- The fixed port half of a drone's horizontal tail. 40 a year.
- x runs aft from the wing's leading edge, y outward from the centreline, z from the chord plane.
- Root: bonded to a tail block at y 31.
- Two carbon tubes come out of the block at z 0 and end at y 345: ø10 at x 769 and ø4 at x 829.
- Elevator: reaches out to y 361, hinge at x 851.5, nose radius 6.8, 48 mm of chord behind the hinge, ±20°. It turns on a ø2 wire and leaves room for hinge lugs at y 56 (7 wide), 196 and 336 (9 wide each).
- Area with the elevator at least 0.045 m² on this side; air load 15 N.
- Hinge play must be small. Stands in full sun.

The ø10 tube carries the bending, so the nylon only has to hold the shape and pass on 15 N. I print it in PA12 powder with a 0.8 mm skin on 1.2 mm ribs, and paint it.

The section is symmetrical, with its nose at x 748.5. With the elevator the chord is 151 mm, which gives 0.050 m². It is 25 mm thick, room enough for the tube and its collar.

Ribs stand at the three lugs and between them, with collars round both tubes at each. A 38 × 14 mm slot through every rib but the tip's lets the powder out at the root, which the tail block then covers.

The rear edge is hollowed to leave the elevator's nose 0.8 mm. Three lugs, 6 mm wide, reach back to the hinge. That gives 0.5 mm a side at the inner lug, which locates the elevator, and 1.5 mm at the others for growth in the sun. The eyes are printed at 2.03 mm and reamed in line to 2.05.

The model, in FreeCAD:

```python
"""Stabiliser left. It is drawn outward along +y and mirrored at the end, so the finished piece lies at negative y.

The servo's bay belongs to the starboard half and is left out here.
"""

import FreeCAD as App
import Part
from FreeCAD import Vector
import math

SIDES = (-1, 1)  # belly, back
BOND = 0.4  # glue line or sliding play round a tube in a printed socket, on the diameter
LEAD_IN = 0.5
SKIN = 0.8
RIB = 1.2
COLLAR = 7
STAB_X = 748.5
STAB_HALF = 361
STAB_FORM = ((5.5, 45), (20, 15), (105, -2), (545, -10))
TAIL_NOSE = 6.8
COVE_GAP = 0.8
SHROUD = 4.4
LUG = 6
HINGE_EYE = 2.03
ELEVATOR_X = 851.5
ELEVATOR_LUGS = (56, 196, 336)
STAB_SPAR, STAB_ROD, STAB_SPAR_HALF = (769, 10), (829, 4), 345  # x, diameter
BLOCK_HALF = 31
TAIL_LEAD_X = 798


def sin(degrees):
    return math.sin(math.radians(degrees))


def cos(degrees):
    return math.cos(math.radians(degrees))


def both(half, middle=0):
    return middle - half, middle + half


def block(x, y, z):
    """A box between two values on each axis."""
    return Part.makeBox(x[1] - x[0], y[1] - y[0], z[1] - z[0], Vector(x[0], y[0], z[0]))


def spanwise(at, diameter, spans):
    """Collars, or bores, along y through the point (x, z)."""
    return [Part.makeCylinder(diameter / 2, y1 - y0, Vector(at[0], y0, at[1]), Vector(0, 1, 0)) for y0, y1 in spans]


def lead_in(mouth, inward, diameter, size=LEAD_IN):
    """Chamfers the mouth of a bore."""
    return Part.makeCone(diameter / 2 + size, diameter / 2 - size, 2 * size, mouth, inward)


def sweep_span(section, spans):
    """Draws a section (x, height) out along y."""
    return [section.translated(Vector(0, y0, 0)).extrude(Vector(0, y1 - y0, 0)) for y0, y1 in spans]


def bays(ribs):
    """The rooms between ribs, which are given as (from, to)."""
    return [(a[1], b[0]) for a, b in zip(ribs, ribs[1:])]


def ribs_at(y0, y1, *between):
    return [(y0, y0 + RIB), *(both(RIB / 2, y) for y in between), (y1 - RIB, y1)]


class Side:
    """The back (1) or belly (-1) of an aerofoil: tangent arcs that start upright at its nose."""

    def __init__(self, x, z, table, way):
        self.way, self.arcs, slope = way, [], 90
        for radius, end in table:
            cx, cz = x + radius * sin(slope), z - way * radius * cos(slope)
            self.arcs.append((cx, cz, radius, slope, end))
            x, z, slope = cx - radius * sin(end), cz + way * radius * cos(end), end

    def height(self, x, inset=0):
        cx, cz, radius, _, _ = next(a for a in self.arcs if x <= a[0] - (a[2] - inset) * sin(a[4]))
        return cz + self.way * math.sqrt((radius - inset) ** 2 - (x - cx) ** 2)

    def draw(self, end, inset=0):
        """Returns three points on each arc as far as x = end, so far under the skin."""
        drawn = []
        for cx, cz, radius, start, stop in self.arcs:
            r = radius - inset
            stop = max(stop, math.degrees(math.asin(max(-1, (cx - end) / r))))
            points = [Vector(cx - r * sin(slope), 0, cz + self.way * r * cos(slope)) for slope in (start, (start + stop) / 2, stop)]
            drawn.append(points)
            if points[-1].x > end - 1e-6:
                break
        return drawn


def tail_foil(nose, form, end, inset=0):
    """A symmetrical section from its nose to x = end."""
    belly, back = [Side(nose, 0, form, way).draw(end, inset) for way in SIDES]
    curves = [Part.Arc(c, b, a) for a, b, c in reversed(belly[1:])]
    curves.append(Part.Arc(belly[0][2], back[0][0], back[0][2]))  # round the nose
    curves += [Part.Arc(a, b, c) for a, b, c in back[1:]]
    curves.append(Part.LineSegment(back[-1][2], belly[-1][2]))
    return Part.Face(Part.Wire([c.toShape() for c in curves]))


def slot(x, length, width):
    """A round-ended slot about (x, 0)."""
    r = width / 2
    x0, x1 = both(length / 2 - r, x)
    curves = [
        Part.LineSegment(Vector(x0, 0, -r), Vector(x1, 0, -r)),
        Part.Arc(Vector(x1, 0, -r), Vector(x1 + r, 0, 0), Vector(x1, 0, r)),
        Part.LineSegment(Vector(x1, 0, r), Vector(x0, 0, r)),
        Part.Arc(Vector(x0, 0, r), Vector(x0 - r, 0, 0), Vector(x0, 0, -r)),
    ]
    return Part.Face(Part.Wire([c.toShape() for c in curves]))


def hinge_lug(x, nose):
    """A lug that reaches from the cove's wall to the hinge wire."""
    r, h = 2.4, 1.5
    x0, x1 = x - (nose + COVE_GAP + 0.3), x - math.sqrt(r ** 2 - h ** 2)
    x2 = x + math.sqrt(r ** 2 - h ** 2)
    curves = [
        Part.LineSegment(Vector(x0, 0, -h), Vector(x1, 0, -h)),
        Part.Arc(Vector(x1, 0, -h), Vector(x + r, 0, 0), Vector(x1, 0, h)),
        Part.LineSegment(Vector(x1, 0, h), Vector(x0, 0, h)),
        Part.LineSegment(Vector(x0, 0, h), Vector(x0, 0, -h)),
    ] if x2 > x1 else []
    return Part.Face(Part.Wire([c.toShape() for c in curves]))


def stabiliser():
    ribs = ribs_at(BLOCK_HALF, STAB_HALF, *sorted((*ELEVATOR_LUGS, 138, 270)))
    stab = sweep_span(tail_foil(STAB_X, STAB_FORM, ELEVATOR_X - SHROUD), [(BLOCK_HALF, STAB_HALF)])[0]
    rooms = sweep_span(tail_foil(STAB_X, STAB_FORM, ELEVATOR_X - TAIL_NOSE - COVE_GAP - SKIN - 0.1, SKIN), bays(ribs))
    # lets the powder out; in the starboard half the servo's lead runs here too
    rooms += sweep_span(slot(TAIL_LEAD_X + 5, 38, 14), [(BLOCK_HALF, STAB_HALF - 2 * RIB)])
    stab = stab.cut(rooms)

    collars = [(BLOCK_HALF, BLOCK_HALF + COLLAR), *((a - 3, b + 3) for a, b in ribs[1:-1])]
    for x, diameter in (STAB_SPAR, STAB_ROD):
        height = Side(STAB_X, 0, STAB_FORM, 1).height(x, SKIN / 2)
        sockets = spanwise((x, 0), diameter + BOND + 2 * SKIN, collars)
        sockets += [block(both(RIB / 2, x), y, both(height)) for y in collars]
        stab = stab.fuse(sockets)
        stab = stab.cut(spanwise((x, 0), diameter + BOND, [(BLOCK_HALF, STAB_SPAR_HALF + 1)]))
        stab = stab.cut(lead_in(Vector(x, BLOCK_HALF, 0), Vector(0, 1, 0), diameter + BOND))

    # the cove for the elevator's nose, about the hinge
    stab = stab.cut(spanwise((ELEVATOR_X, 0), 2 * (TAIL_NOSE + COVE_GAP), [(BLOCK_HALF, STAB_HALF)]))

    spans = [both(LUG / 2, y) for y in ELEVATOR_LUGS]
    lugs = sweep_span(hinge_lug(ELEVATOR_X, TAIL_NOSE), spans)
    eyes = spanwise((ELEVATOR_X, 0), HINGE_EYE, spans)
    return stab.fuse([lug.cut(eye) for lug, eye in zip(lugs, eyes)]).removeSplitter()


piece = stabiliser()

result = piece.mirror(Vector(0, 0, 0), Vector(0, 1, 0))
Part.show(result)
```
